- Datum: underside of the feet, plan centre.
- Job: carry 25 wafers in a transport box and process tools.
- Wafers: 125 × 0.625 mm, 18 g, axis at 76; pitch 4.76. First slot 14.53 ± 0.25 from the H-bar end face. At axis height, slot bottoms 126 to 128.5 apart, 1.5 to 1.9 wide. Touch edges only. Each is pressed down with up to 1.6 N.
- Box inside: keel 58.8 × 143.2; flanks at 40°, 64.9 from the axis, and 131.2 wide at axis height to y ±61, then 58.5 and 111.2; knee radius 42. Walls lean out 0.5°. Rim top at 137.8; fingertips must lift the cassette above it.
- Lid: keys 1.6 thick at y 0, from x ±67.5 outward, reaching down to 140, fix it lengthwise within 0.3. Panel at 151 over 131 × 141, corners 8.5; 158 outside. Side walls 143.8 × 152.8 inside at height 150, corners 12.4.
- A second cassette must align mouth to mouth.
- Washed at 50 °C; 30,000 a year.

Wafers touch this piece, so it is natural PP, uncoated, injection moulded with the ribbed core drawn upward and a slide at each end.

Slot bottoms are 126.4 mm apart and 1.55 mm wide at the axis. Half a degree of draft lets the core out and widens the slots above. They flare 5 degrees a side toward the middle, so only the edge touches. The rib tops slope at 45 degrees to lead wafers in. Below, V seats meet each wafer 40 degrees either side of its lowest point; each takes (1.6 + 0.18) / (2 cos 40°) = 1.2 N.

Walls are 1.8 mm, and the ends step in by 10 mm a side to suit the box. The end faces lean with the slot flanks, so the shelves lie level when the H-bar is down.

The flanges sit at 148 to 150 mm, 10 mm clear of the rim for fingertips. Each has a 1.85 mm notch with a sloped mouth for its key. Two 3.2 mm pins and two 3.6 mm holes align a second cassette.

The part in CadQuery (millimetres):

```python
"""Cassette. Its feet stand at z = 5, so heights here are 5 more than those from the datum."""

import cadquery as cq
from math import cos, radians, tan

WALL = 2
DRAFT = 0.5
SLOPE = tan(radians(DRAFT))
WAFER_R = 62.5
WAFER_Z = 81
SLOTS, PITCH, FIRST_SLOT, SLOT_SPAN, SLOT_W = 25, 4.76, 14.53, 126.4, 1.55
SLOT_YS = [(i - (SLOTS - 1) / 2) * PITCH for i in range(SLOTS)]
SLOT_DEPTH, SLOT_FLARE, SEAT_W = 7, 5, 0.35
SEAT_ANGLE, KNEE_R, FOOT_X, END_STEP = 40, 40, 27, 10
CASSETTE_WALL, CASSETTE_TOP, RIB_TOP, RIBBED_Y = 1.8, 155, 149, 60.6
EAR_X, EAR_T, EAR_R, EAR_EDGE = 70, 2, 6, 1
PIN_X, PIN_Y, PIN_D, PIN_H, PIN_HOLE = 66, 67.5, 3.2, 2.5, 3.6
END_TOP, BAR_Z, BAR_H, BAR_T = 128, 70, 20, 3
FOOT_L, FOOT_RELIEF, FOOT_NOTCH = 15, 1, 4
LENGTH = 174
FLOOR_Z = 5
FOOT_Y = SLOT_YS[-1] + FIRST_SLOT - (WAFER_Z - FLOOR_Z) * SLOPE  # the cassette's ends, at the floor
CATCH_RAMP = 20
KEY_NOTCH_W = 1.85
KEY_NOTCH_L = 4
VEE_ANGLE = 70


def trapezoid(plane, base, height, lean, reach):
    """A trapezoid that stands on its base at the plane's origin, its sides leaning out by `lean`, extruded by `reach` both ways."""
    half = base / 2
    top = half + height * tan(radians(lean))
    return (
        plane.workplane(offset=-reach)
        .polyline([(-half, 0), (half, 0), (top, height), (-top, height)])
        .close()
        .extrude(2 * reach)
    )


def flank(grow, narrow, bottom, top):
    """Foot, throat, knee and top of a side wall that lies `grow` outside the slot bottoms, moved in by `narrow`."""
    rise = tan(radians(SEAT_ANGLE))
    apex = WAFER_Z - (WAFER_R + grow) / cos(radians(SEAT_ANGLE)) + narrow * rise
    foot = FOOT_X + grow - FLOOR_Z * SLOPE
    side = SLOT_SPAN / 2 + grow - narrow - WAFER_Z * SLOPE
    throat, knee = ((apex + x * rise) / (1 - SLOPE * rise) for x in (foot, side))
    return [(x + z * SLOPE, z) for x, z in ((foot, bottom), (foot, throat), (side, knee), (side, top))]


def trough(grow, narrow, half_length, bottom, top, taper=DRAFT):
    """The cassette's keeled form, outside or inside; half_length holds at the floor."""
    side = flank(grow, narrow, bottom, top)
    outline = side + [(-x, z) for x, z in reversed(side)]
    section = cq.Wire.makePolygon([cq.Vector(x, LENGTH / 2, z) for x, z in outline], close=True)
    knees = [v for v in section.Vertices() if abs(v.Z - side[2][1]) < 1e-4]
    section = section.fillet2D(KNEE_R + grow, knees)
    end = [(half_length + (z - FLOOR_Z) * tan(radians(taper)), z) for z in (0, LENGTH)]
    lengthwise = (
        cq.Workplane("YZ", origin=(-LENGTH / 2, 0, 0))
        .polyline(end + [(-y, z) for y, z in reversed(end)])
        .close()
        .extrude(LENGTH)
    )
    solid = cq.Solid.extrudeLinear(section, [], cq.Vector(0, -LENGTH, 0))
    return cq.Workplane(obj=solid).intersect(lengthwise)


def slot():
    """One side's slot: it flares toward the wafer's middle, opens upward by its draft, and has a V seat that centres the wafer's foot."""
    _, throat, knee, top = flank(0, 0, FLOOR_Z, CASSETTE_TOP)
    depth = SLOT_DEPTH + END_STEP
    flare = depth * tan(radians(SLOT_FLARE))
    seat = cq.Plane(origin=(throat[0], 0, throat[1]), xDir=(0, 1, 0), normal=(1, 0, tan(radians(SEAT_ANGLE))))
    sections = []
    for (x, z), drafted in ((throat, 0), (knee, 1), (top, 1)):
        half = SLOT_W / 2 + drafted * (z - WAFER_Z) * SLOPE  # wider above the wafer's middle
        corners = [(x, -half, z), (x, half, z), (x - depth, half + flare, z), (x - depth, -half - flare, z)]
        sections.append(cq.Wire.makePolygon([cq.Vector(*p) for p in corners], close=True))
    return (
        cq.Workplane(obj=cq.Solid.makeLoft(sections, True))
        .intersect(trough(0, 0, PITCH, FLOOR_Z, CASSETTE_TOP, 0))
        .intersect(trapezoid(cq.Workplane(seat), SEAT_W, CASSETTE_TOP, VEE_ANGLE / 2, CASSETTE_TOP))
    )


def end_y(z):
    """The cassette's ends lean as the slots' flanks do: stood on its H-bar, it has level shelves."""
    return FOOT_Y + (z - FLOOR_Z) * SLOPE


groove, ear_z = slot().val(), CASSETTE_TOP - EAR_T

# the ribs' tops lead the wafer in
rib_tops = cq.Workplane("XZ", origin=(0, 0, RIB_TOP - SLOT_DEPTH))
room = (
    trapezoid(rib_tops, SLOT_SPAN - 2 * SLOT_DEPTH, 2 * SLOT_DEPTH, 45, FOOT_Y)
    .intersect(trough(0, 0, SLOT_YS[-1], FLOOR_Z, CASSETTE_TOP, 0))
    .union(trough(0, SLOT_DEPTH, SLOT_YS[-1], FLOOR_Z, CASSETTE_TOP, 0))
    .union(trough(0, END_STEP, FOOT_Y + WALL, FLOOR_Z, CASSETTE_TOP))
)
# the closed end, and the H-bar
for way, thickness, z0, z1 in (
    (-1, CASSETTE_WALL, FLOOR_Z, END_TOP),
    (1, BAR_T, BAR_Z + BAR_H / 2, BAR_Z - BAR_H / 2),
):
    outline = [(way * (end_y(z) + out), z) for z, out in ((z0, WALL), (z0, -thickness), (z1, -thickness), (z1, WALL))]
    room = room.cut(cq.Workplane("YZ", origin=(-EAR_X, 0, 0)).polyline(outline).close().extrude(2 * EAR_X))

# lifting flanges, a finger above the rim
ears = (
    cq.Workplane("XY", origin=(0, 0, ear_z))
    .rect(2 * EAR_X, 2 * end_y(ear_z))
    .extrude(EAR_T)
    .edges("|Z")
    .fillet(EAR_R)
)
cassette = (
    trough(CASSETTE_WALL, 0, RIBBED_Y, FLOOR_Z, CASSETTE_TOP)
    .union(trough(CASSETTE_WALL, END_STEP, FOOT_Y, FLOOR_Z, ear_z))
    .union(ears)
    .edges(">Z")
    .fillet(EAR_EDGE)
    .cut(room)
)

# for the lid's keys
for x in (-EAR_X, EAR_X):
    key = cq.Workplane("YZ", origin=(x, 0, ear_z))
    cassette = cassette.cut(trapezoid(key, KEY_NOTCH_W, EAR_T, CATCH_RAMP, KEY_NOTCH_L))

grooves = [groove.moved(cq.Location((0, y, 0), (0, 0, 1), turn)) for y in SLOT_YS for turn in (0, 180)]
cassette = cassette.cut(cq.Workplane("XY").newObject(grooves))

# four feet and a locating notch
floor = cq.Workplane("YZ", origin=(0, 0, FLOOR_Z))
cassette = cassette.cut(trapezoid(floor, 2 * (FOOT_Y - FOOT_L), FOOT_RELIEF, -60, EAR_X))
cassette = cassette.cut(trapezoid(floor, 2 * FOOT_NOTCH, FOOT_NOTCH, -30, EAR_X))

# transfer pins and holes
for y in (-PIN_Y, PIN_Y):
    pin = cq.Solid.makeCone(PIN_D / 2, PIN_D / 2 - 0.3, PIN_H, cq.Vector(-PIN_X, y, CASSETTE_TOP))
    cassette = cassette.union(cq.Workplane(obj=pin))
cassette = cassette.cut(
    cq.Workplane("XY", origin=(0, 0, ear_z))
    .pushPoints([(PIN_X, -PIN_Y), (PIN_X, PIN_Y)])
    .circle(PIN_HOLE / 2)
    .extrude(EAR_T)
)

result = cassette
```
